This arm carries the right driven wheel of a warehouse robot, its gearmotor and a front castor, and rocks on a pin. From the wheel's axis and the inboard face of its inner bearing: two 15 × 32 × 9 bearings stand 8 mm apart, under a plate on M4 screws 23 fore and aft; the pin's bushes, 12 outside, lie 110 ahead, 12 below, in a 24.3 wide fork centred 18 out; the gearmotor (52 across, pilot 30, four M5 on 42) meets a face 17 out, 67.7 ahead, 10.1 up, with 2 mm of belt adjustment; pulleys start 30 out, and the belt pulls 39 out on the wheel's, 57.3 across its pitch line; a 22 wide castor strip bolts up against a face 11 above the axis, by M5 135 and 151 ahead, 18 out; a guard takes M3 from below, 21 out, 13 fore and aft, 21 below. The wheel brings 150 N, 62 out, and 12 N m, the strip 15 N m at its rear screw; 100 a year, indoors.

Belt tension and bearing life depend on how truly bearings, pivot and motor face lie to each other, so I mill the arm from 6061 plate, with both bores and the motor's seat in one set-up.

The wheel overhangs: its 150 N alone put 150 × 57.5/17 = 507 N on the outer bearing. At 12 N m the belt pulls forward with 12/0.02865 = 419 N and the floor pushes the tyre forward with up to 12/0.05 = 240 N, which adds (419 × 34.5 + 240 × 57.5)/17 = 1662 N, level. Together that is about 1.74 kN, before the belt's pretension; the bearing's static rating is 2.85 kN. Both bearings therefore share one 31.98 mm bore, 26 deep, entered from inboard and ending at a 3 mm lip.

The motor's wall is 12 thick. Its four screws run in slots with 2 mm of travel, and their heads sink 5.5 mm, because the pulleys start 1 mm outside the arm. That leaves 6.5 mm under each head. The pilot has a slotted recess of its own, 3.5 deep.

At the front a tail, 22 wide and 13 high, takes the castor strip from below. At its rear screw the strip's 15 N m gives about 31 MPa.

The model, in CadQuery:

```python
"""Right swing arm. x points outboard, y aft and z up, from the robot's middle on the floor; the brief's datum lies at x = 120, y = 0, z = 50."""

import math
import cadquery as cq


def sin(degrees):
    return math.sin(math.radians(degrees))


def cos(degrees):
    return math.cos(math.radians(degrees))


def tan(degrees):
    return math.tan(math.radians(degrees))


SIDES = (-1, 1)  # left and right, or front and rear
CLEAR = {3: 3.4, 4: 4.5, 5: 5.5, 6: 6.6}  # clearance holes, ISO 273
PITCH = {3: 0.5, 4: 0.7, 5: 0.8, 6: 1, 8: 1.25}
CORE = {3: 2.5, 4: 3.3, 5: 4.2, 6: 5, 8: 6.8}
LEAD_IN = 0.4
TRACK_Z0 = 53
RETAINER_SCREWS = 23
MOTOR_PILOT = 30
MOTOR_PCD = 42
WHEEL_D = 100
AXLE_Z = WHEEL_D / 2
BEARING_D = 32
BEARING_W = 9
SPACER_L = 8
HUB_X0, HUB_X1, HUB_SIZE, HUB_R, HUB_LIP, MOTOR_X = 120, 149, (58, 42), 14, 28, 137
SEAT_X, SEAT_D = HUB_X0 + 2 * BEARING_W + SPACER_L, BEARING_D - 0.02  # N7
BELT_C = 68.5
BELT_RISE = 8.5
MOTOR_Y, MOTOR_Z = -BELT_C * cos(BELT_RISE), AXLE_Z + BELT_C * sin(BELT_RISE)
TENSION, MOTOR_SINK, MOTOR_SINK_W, PILOT_DEEP, SHAFT_SLOT, PLATE_H = 2, 5.5, 9, 3.5, 18, 52  # the gearmotor's slots
MOTOR_TURN = 22.5  # so that a key reaches all four screws past the belt
MOTOR_SLOTS = [(MOTOR_Y + MOTOR_PCD / 2 * cos(a + MOTOR_TURN), MOTOR_Z + MOTOR_PCD / 2 * sin(a + MOTOR_TURN)) for a in (45, 135, 225, 315)]
GUARD_SCREWS, GUARD_Z = [(141, y) for y in (-13, 13)], AXLE_Z - HUB_SIZE[1] / 2
SWING_Y = -110
SWING_Z = 38
SWING_X0 = 127
SWING_R = 10
SWING_BUSH = 12
SWING_MID = (SWING_X0 + HUB_X1) / 2
BRACKET_Y1 = -98
CASTOR_ARM_T = 8
CASTOR_ARM_SCREWS = (-151, -135)
TAIL_Z0 = TRACK_Z0 + CASTOR_ARM_T
TAIL_Z1 = 74
TAIL_END = -159


def at_x(x):
    """A workplane across x that looks outboard; its sketch has y and z."""
    return cq.Workplane("YZ", origin=(x, 0, 0))


def tapped(plane, points, m, thread):
    """Blind tapped holes: the thread at its major diameter, then the core hole and the drill's point."""
    core, deep = CORE[m] / 2, thread + 2 * PITCH[m]
    cutter = (
        cq.Workplane("XZ")
        .polyline([(0, 0), (m / 2, 0), (m / 2, -thread), (core, -thread), (core, -deep), (0, -deep - core / tan(59))])
        .close()
        .revolve(360, (0, 0, 0), (0, 1, 0))
        .val()
    )
    return cq.Workplane(plane).pushPoints(points).eachpoint(lambda loc: cutter.moved(loc), True)


def make_right_swing_arm():
    rear, low, high = HUB_SIZE[0] / 2, AXLE_Z - HUB_SIZE[1] / 2, AXLE_Z + HUB_SIZE[1] / 2
    top, foot = round(MOTOR_Z) + PLATE_H / 2, round(MOTOR_Z) - PLATE_H / 2
    # corners (y, z, radius)
    profile = [(rear, low, HUB_R), (rear, high, HUB_R), (-25, high, 10), (-42, top, 8), (-72, top, 20), (-104, TAIL_Z1, 9), (TAIL_END, TAIL_Z1, 2), (TAIL_END, TAIL_Z0, 1),
               (SWING_Y - 7, TAIL_Z0, 8.5), (SWING_Y - 11, SWING_Z - SWING_R, SWING_R), (SWING_Y + 6, SWING_Z - SWING_R, SWING_R), (-88, foot, 20), (-42, foot, 20), (-22, low, 20)]
    arm = at_x(SWING_X0).polyline([(y, z) for y, z, r in profile]).close().extrude(HUB_X1 - SWING_X0)
    for y, z, r in profile:
        arm = arm.edges(cq.selectors.NearestToPointSelector((SWING_MID, y, z))).fillet(r)

    # the gearmotor's seat
    seat = cq.Workplane("XY").box(MOTOR_X - SWING_X0, rear - BRACKET_Y1, WHEEL_D, centered=False)
    arm = arm.cut(seat.translate((SWING_X0, BRACKET_Y1, 0)))

    hub = at_x(HUB_X0).center(0, AXLE_Z).rect(*HUB_SIZE).extrude(MOTOR_X - HUB_X0).edges("|X").fillet(HUB_R)
    arm = arm.union(hub)

    arm = arm.cut(at_x(HUB_X0).center(0, AXLE_Z).circle(HUB_LIP / 2).extrude(HUB_X1 - HUB_X0))
    arm = arm.cut(at_x(HUB_X0).center(SWING_Y, SWING_Z).circle(SWING_BUSH / 2).extrude(HUB_X1 - HUB_X0))
    arm = arm.cut(at_x(HUB_X0).center(0, AXLE_Z).circle(SEAT_D / 2).extrude(SEAT_X - HUB_X0))
    for mouth in ((HUB_X0, 0, AXLE_Z), (SWING_X0, SWING_Y, SWING_Z), (HUB_X1, SWING_Y, SWING_Z)):
        arm = arm.edges(cq.selectors.NearestToPointSelector(mouth)).chamfer(LEAD_IN)

    inboard = cq.Plane(origin=(HUB_X0, 0, 0), xDir=(0, -1, 0), normal=(-1, 0, 0))
    arm = arm.cut(tapped(inboard, [(s * RETAINER_SCREWS, AXLE_Z) for s in SIDES], 4, 8))

    # slots that tension the belt
    arm = arm.cut(
        at_x(MOTOR_X)
        .pushPoints([(MOTOR_Y, MOTOR_Z)])
        .slot2D(TENSION + SHAFT_SLOT, SHAFT_SLOT)
        .pushPoints(MOTOR_SLOTS)
        .slot2D(TENSION + CLEAR[5], CLEAR[5])
        .extrude(HUB_X1 - MOTOR_X)
    )
    pilot = MOTOR_PILOT + 0.2
    arm = arm.cut(at_x(MOTOR_X).pushPoints([(MOTOR_Y, MOTOR_Z)]).slot2D(TENSION + pilot, pilot).extrude(PILOT_DEEP))
    arm = arm.cut(at_x(HUB_X1).pushPoints(MOTOR_SLOTS).slot2D(TENSION + MOTOR_SINK_W, MOTOR_SINK_W).extrude(-MOTOR_SINK))

    below = cq.Plane(origin=(0, 0, GUARD_Z), xDir=(1, 0, 0), normal=(0, 0, -1))
    arm = arm.cut(tapped(below, [(x, -y) for x, y in GUARD_SCREWS], 3, 6.5))
    arm = arm.cut(
        cq.Workplane("XY", origin=(0, 0, TAIL_Z0))
        .pushPoints([(SWING_MID, y) for y in CASTOR_ARM_SCREWS])
        .circle(5 / 2)
        .extrude(TAIL_Z1 - TAIL_Z0)
    )
    return arm


result = make_right_swing_arm()
```
